Two small grinders sharpen the two bevels of a running band knife. They must swing together, onto the band and off it, when a knob outside the guard is turned.

Seen from behind, from the pivot's axis (x to the right, z up):
- Pivot: a 30 mm round boss, welded in.
- Motors: at (−36.9, +59.9) and (+36.9, −59.9) mm, both behind. Each has an 83 mm spigot and four M6 screws on a 104 mm circle, and weighs 2.6 kg.
- Feed: a level M8 screw along x, at z = +80.6 mm and 27 mm behind the part's front face. Its nut and a spring of about 30 N act from opposite sides at x = +98 mm.
- Swing: 3°.
- Grinding dust; the band pushes back with 10 N.
- 40 a year.

Both motors on one rigid plate keep their distance, so one movement feeds both wheels equally. I laser-cut it from 6 mm S235 and bend it once. Six millimetres gives the M6 motor screws one diameter of thread.

The body is a strip 240 x 100 mm along the line through both motors, with the pivot's hole midway. Between the two motor openings 57 mm of plate remains, enough for the 30.2 mm hole with 13 mm on each side.

An arm reaches out to x = 98 mm and ends in a flange 52 mm wide, bent 42 mm backward, so that it stands square across the feed screw.

As the plate swings 3°, the flange moves 98 × sin 3° = 5.1 mm up or down past the level screw. Its hole is therefore an upright slot, 16 x 9 mm, which gives an M8 screw 8 mm of travel.

The part in FreeCAD (millimetres):

```python
"""Swing plate, drawn flat about the pivot's axis: x to the right as seen from behind, y up (the brief's z), and z backward from the front face."""

import math
import FreeCAD as App
import Part
from FreeCAD import Vector

UP = Vector(0, 0, 1)
CLEAR = {3: 3.4, 4: 4.5, 5: 5.5, 6: 6.6, 8: 9, 10: 11, 12: 13.5, 16: 17.5}
FRAME_FRONT = 1100
BAND_T = 0.65
BAND_Y = 1050
BEVEL_W = 1.2
BEVEL_T = 0.3
TYRE_D = 300
LOW_WHEEL, TOP_WHEEL = (1925, 720), (1579, 2080)
BAND_R = (TYRE_D + BAND_T) / 2
BAND_LEAN = math.atan2(LOW_WHEEL[0] - TOP_WHEEL[0], TOP_WHEEL[1] - LOW_WHEEL[1])
GRINDER_D = 100
GRINDER_FRONT = 1046
GRINDER_SPIGOT = 83
GRINDER_PCD = 104
GRINDERS_ALONG = {"outer": 428, "inner": 330}
GRINDER_LIFT = 1.5
SWING_GAP = 2
SWING_T = 6
SWING_LEVER = 98
FEED_Y = 1129
FEED_Z = 1205


def circle(pcd, count=4, start=45):
    """The points of a bolt circle about the origin."""
    angles = [math.radians(start + 360 * k / count) for k in range(count)]
    return [(pcd / 2 * math.cos(a), pcd / 2 * math.sin(a)) for a in angles]


def beside_band(along, out):
    """A point by the rising run of the band, so far along it and so far outside its middle."""
    c, s = math.cos(BAND_LEAN), math.sin(BAND_LEAN)
    return LOW_WHEEL[0] + (BAND_R + out) * c - along * s, LOW_WHEEL[1] + (BAND_R + out) * s + along * c


GRINDER_OFF = GRINDER_D / 2 - (BAND_Y - GRINDER_FRONT) * BEVEL_T / BEVEL_W + BAND_T / 2 - BEVEL_T + GRINDER_LIFT
GRINDERS = {f"{name} grinder": beside_band(along, side * GRINDER_OFF) for (name, along), side in zip(GRINDERS_ALONG.items(), (1, -1))}
SWING_PIVOT = beside_band(sum(GRINDERS_ALONG.values()) / 2, 0)


def drill(shape, d, depth, points):
    return shape.cut([Part.makeCylinder(d / 2, depth, p) for p in points])


def tray(points, depths, t):
    """A sheet on z = 0 with a flange toward +z on each edge that has a depth. Outside sizes; the inside radius is t."""
    edges = list(zip(points, points[1:] + points[:1]))
    hand = math.copysign(1, sum(a.cross(b).z for a, b in edges))
    outs = [(b - a).normalize().cross(UP * hand) for a, b in edges]
    reach = [n.dot(a) - 2 * t * bool(depth) for n, (a, _), depth in zip(outs, edges, depths)]
    flat = []
    for k, n in enumerate(outs):
        m, det = outs[k - 1], outs[k - 1].cross(n).z
        flat.append(Vector((reach[k - 1] * n.y - reach[k] * m.y) / det, (reach[k] * m.x - reach[k - 1] * n.x) / det, 0))
    sheet = Part.Face(Part.makePolygon(flat + flat[:1])).extrude(UP * t)
    for a, b, out, depth in zip(flat, flat[1:] + flat[:1], outs, depths):
        if depth:
            def spot(x, y):
                return a + out * x + UP * y

            h = math.sqrt(0.5)
            flange = Part.Wire([
                Part.Arc(spot(0, 0), spot(2 * t * h, 2 * t * (1 - h)), spot(2 * t, 2 * t)).toShape(),
                Part.LineSegment(spot(2 * t, 2 * t), spot(2 * t, depth)).toShape(),
                Part.LineSegment(spot(2 * t, depth), spot(t, depth)).toShape(),
                Part.LineSegment(spot(t, depth), spot(t, 2 * t)).toShape(),
                Part.Arc(spot(t, 2 * t), spot(t * h, t * (2 - h)), spot(0, t)).toShape(),
                Part.LineSegment(spot(0, t), spot(0, 0)).toShape(),
            ])
            sheet = sheet.fuse(Part.Face(flange).extrude(b - a))
    return sheet.removeSplitter()


SWING_MOTORS = [Vector(SWING_PIVOT[0] - x, z - SWING_PIVOT[1], 0) for x, z in GRINDERS.values()]
SWING_BOSS_D = 30

# seen from behind, about its pivot
along, feed = Vector(SWING_MOTORS[0]).normalize(), FEED_Z - SWING_PIVOT[1]
aside = Vector(along.y, -along.x, 0)
corner = lambda a, b: along * a + aside * b
lever = [Vector(58, feed - 25, 0), Vector(SWING_LEVER, feed - 25, 0), Vector(SWING_LEVER, feed + 25, 0)]
p = tray([corner(-120, -50), corner(-120, 50), corner(10, 50), *lever, corner(120, 50), corner(120, -50)], (0, 0, 0, 0, 42, 0, 0, 0), SWING_T)
p = drill(p, SWING_BOSS_D + 0.2, SWING_T, [Vector(0, 0, 0)])
for centre in SWING_MOTORS:
    p = drill(p, GRINDER_SPIGOT + 0.3, SWING_T, [centre])
    p = drill(p, 6, SWING_T, [centre + along * u + aside * v for u, v in circle(GRINDER_PCD)])

middle = Vector(SWING_LEVER, feed + 2.5, FEED_Y - FRAME_FRONT - SWING_GAP)
r = CLEAR[8] / 2
half = 16 / 2 - r
slot = Part.Wire([
    Part.LineSegment(middle + Vector(0, -half, -r), middle + Vector(0, half, -r)).toShape(),
    Part.Arc(middle + Vector(0, half, -r), middle + Vector(0, half + r, 0), middle + Vector(0, half, r)).toShape(),
    Part.LineSegment(middle + Vector(0, half, r), middle + Vector(0, -half, r)).toShape(),
    Part.Arc(middle + Vector(0, -half, r), middle + Vector(0, -half - r, 0), middle + Vector(0, -half, -r)).toShape(),
])
p = p.cut(Part.Face(slot).extrude(Vector(-SWING_T, 0, 0)))

result = p
Part.show(result)
```
